Please design the visible face of a passenger cart's end wall and the counter that it turns into at the top. Riders lean on both, with up to 300 N from a shoulder. Measure x outward from the wall's deck-side face and z from the ground.

- Behind the wall, frame posts have their faces at x 5, on lines y ±250 and ±498.
- Under the counter, frame arms lie with their tops at z 945. The counter's top is at z 950.
- Adhesive, 3 thick in beads 20 wide, joins frame and face.
- Edge strips, 3 thick, finish the outline: outer faces at y ±540 and x 498, with plan corners of radius 195. They turn from wall to counter at an outside radius of 85.
- The frame's top beside the deck is at z 183.

Twelve a year. It stands in sun and rain.

Riders' hands rest where wall meets counter, so I want no seam there: wall and counter are one sheet. Levels and adhesive leave 2 mm, and I use aluminium 5052, which bends well and stands the weather.

It is laser-cut flat, then rolled over a radius tool to 83 inside, which matches the strips' 85 outside. The bend runs straight across, so no forming die is needed. The sheet is 1,074 wide and its counter corners have a radius of 192, so that the 3 mm strips complete the outline. The wall's foot stops 1.5 above the frame.

Between the middle posts about 480 mm is unsupported. By small-deflection plate theory with clamped edges, 300 N would push it in by about 9 mm. Tension in the sheet will reduce that, but how the wall feels to a shoulder has to be tested.

The part in build123d (millimetres):

```python
"""Front wall skin.

Its origin lies on the counter's top, 38 outward from the wall's deck-side face: at the brief's x 38, z 950.
"""

import math
from build123d import *

WIDTH = 1080
RIBBON = 38
POD_L = 460
TOP_Z = 950
LOW_Z = 65
BEND_R = 85
PLAN_R = 195
SKIN = 2
BAND = 3
REVEAL = 1                     # a sheet under the frame lies this far above the strips' lower edge; this wall isn't set back
HALF = WIDTH / 2
BUTTON_HOLE = 22.3             # IEC 60947-5-1; not used here, as this wall has no buttons
BUTTON_Z = (675, 616)
RAIL = (60, 80, 2)             # tubes: width, height, wall
CROSS_TUBE = (35, 35, 2)
CROSS_Z = LOW_Z + REVEAL + SKIN
RAIL_Z = CROSS_Z + CROSS_TUBE[1]
RAIL_TOP = RAIL_Z + RAIL[1]
WALL_FOOT = RAIL_TOP + 1.5
UP = (Align.CENTER, Align.CENTER, Align.MIN)
CUT = Mode.SUBTRACT


def span(x0, x1, y0, y1, radius=0, mode=Mode.ADD):
    """A rectangle between its edges, in the open sketch."""
    with Locations(((x0 + x1) / 2, (y0 + y1) / 2)):
        if radius:
            RectangleRounded(abs(x1 - x0), abs(y1 - y0), radius, mode=mode)
        else:
            Rectangle(abs(x1 - x0), abs(y1 - y0), mode=mode)


def drill(points, way, d, depth):
    """Holes into the open part, from points on its skin."""
    with Locations(*[Plane(origin=p, z_dir=way) for p in points]):
        Cylinder(d / 2, depth, align=UP, mode=CUT)


def corners(sketch, *points):
    return [v for v in sketch.vertices() if any(math.dist((v.X, v.Y), p) < 0.01 for p in points)]


def nose_plan(start, end, half, radius, inset=0, z=0):
    """A plan with two round corners at its outer end."""
    with BuildSketch(Plane.XY.offset(z)) as plan:
        span(start, end - inset, inset - half, half - inset)
        fillet(plan.vertices().group_by(Axis.X)[-1], radius - inset)
    return plan.sketch


def pod_plan(start, inset, z=0):
    return nose_plan(start, POD_L, HALF, PLAN_R, inset, z)


def angle_section(plane, x, z, leg_x, leg_z, t, radius):
    """Sheet with one bend: its outer corner at x, z, the legs signed, radius inside."""
    tx, tz = math.copysign(t, leg_x), math.copysign(t, leg_z)
    with BuildSketch(plane) as section:
        span(x, x + leg_x, z, z + tz)
        span(x, x + tx, z, z + leg_z)
        fillet(corners(section, (x + tx, z + tz)), radius)
        fillet(corners(section, (x, z)), radius + t)
    return section.sketch


buttons = False

drop = TOP_Z - WALL_FOOT
with BuildPart() as skin:
    extrude(angle_section(Plane.XZ, -RIBBON, 0, RIBBON + POD_L, -drop, SKIN, BEND_R - SKIN), amount=HALF, both=True)
    extrude(pod_plan(-2 * RIBBON, BAND), amount=-drop, mode=Mode.INTERSECT)
    if buttons:
        drill([(-RIBBON, 0, z - TOP_Z) for z in BUTTON_Z], (1, 0, 0), BUTTON_HOLE, SKIN)

result = skin.part
```
